If a picking robot's arm overruns its lower limit, a lug on the arm must be caught softly. Datum is the face of a fixed boss, 16 mm wide and 12 mm high.

- The lug's flat face, also 16 mm wide, must first touch 30 mm in front of the boss.
- It brings 25 J at 0.65 m/s, at a lever of 41.5 mm from the arm's axis.
- Keep the force on the lug under 5 kN and the overrun under 20°.
- The boss has a slot 5 mm wide, leading to an 8 mm round hole whose centre lies 6 mm behind the face. The corners at both ends of the slot are rounded to R1.6. Both are open over the full 12 mm height.
- A fixed wall lies along one side of the space. The arm's flat face passes along the other, 13 mm from the wall. The lug stands 12 mm out from the arm's face. As it touches, a window in the arm lies beside about two thirds of the space between lug and boss.
- A fixed round housing, 64 mm across and centred on the arm's axis, stands 11 mm out from the wall.
- Up to 65 °C, traces of grease.
- 360 a year, replaceable without special tools.

Catching 25 J in a short travel calls for a tough elastomer: polyurethane of 95 Shore A. It is milled from plate with sharp cutters, which saves a mould at 360 a year.

The block is 30 × 16 × 12 mm. Squeezed by 12 mm, or 40 %, it takes the energy at about 2 × 25 / 0.012 = 4.2 kN, if the force rises evenly. That is 22 MPa on 192 mm². The lug covers only 11 of the 12 mm height, so the struck face sees 24 MPa. At the 41.5 mm lever, 12 mm is about 16° of overrun.

At 12 mm high it leaves 1 mm to the passing arm. Wall and arm then keep the long block from buckling sideways, except into the arm's window.

Polyurethane keeps its volume, though. After about 4.4 mm of squeeze the block reaches the arm's face, and from then on it can bulge into the window. At 12 mm it would be 21 to 25 mm wide, so it also meets the round housing, 1.5 mm from its side. All this stiffens it: 4.2 kN is a low estimate, and the 5 kN limit is not yet shown to hold. Before the series is milled, one block must be struck in its boss, beside the housing, by the lug of a real arm, weighted to bring 25 J at 0.65 m/s. A slow press would read too low, as polyurethane is stiffer under a blow. The block has to stop the lug within 14 mm and below 5 kN, and the window's edge must not cut it.

Its tail follows the boss's slot, 0.3 mm oversize: a 5.3 mm neck and an 8.3 mm round end. It presses in by itself and needs no screw. R1.6 at the neck's ends matches the slot and avoids sharp notches.

The part in FreeCAD (millimetres):

```python
"""Buffer. 95 Shore A. x = 0 is the struck face; the boss's face, the datum, lies at x = 30. The wall is at z = 12. The arm passes at z = -1 and, but for its window, keeps the buffer from buckling."""

import FreeCAD as App
import Part
from FreeCAD import Vector

STOP_W = 16
STOP_H = 12
BUFFER_L = {"lower": 30, "upper": 8}
KEY_D, KEY_AT, KEY_NECK, KEY_ROUND, KEY_SQUEEZE = 8, 6, 5, 1.6, 0.3  # a buffer's tail in its boss

length = BUFFER_L["lower"]
neck_w = KEY_NECK + KEY_SQUEEZE

body = Part.makeBox(length, STOP_W, STOP_H, Vector(0, -STOP_W / 2, 0))
neck = Part.makeBox(KEY_AT, neck_w, STOP_H, Vector(length, -neck_w / 2, 0))
head = Part.makeCylinder((KEY_D + KEY_SQUEEZE) / 2, STOP_H, Vector(length + KEY_AT, 0, 0))
buffer = body.multiFuse([neck, head]).removeSplitter()

# the upright edges at both ends of the neck
neck_edges = [
    e for e in buffer.Edges
    if abs(e.CenterOfMass.z - STOP_H / 2) < 0.01
    and abs(abs(e.CenterOfMass.y) - neck_w / 2) < 0.01
]
buffer = buffer.makeFillet(KEY_ROUND, neck_edges)

result = buffer
Part.show(result)
```
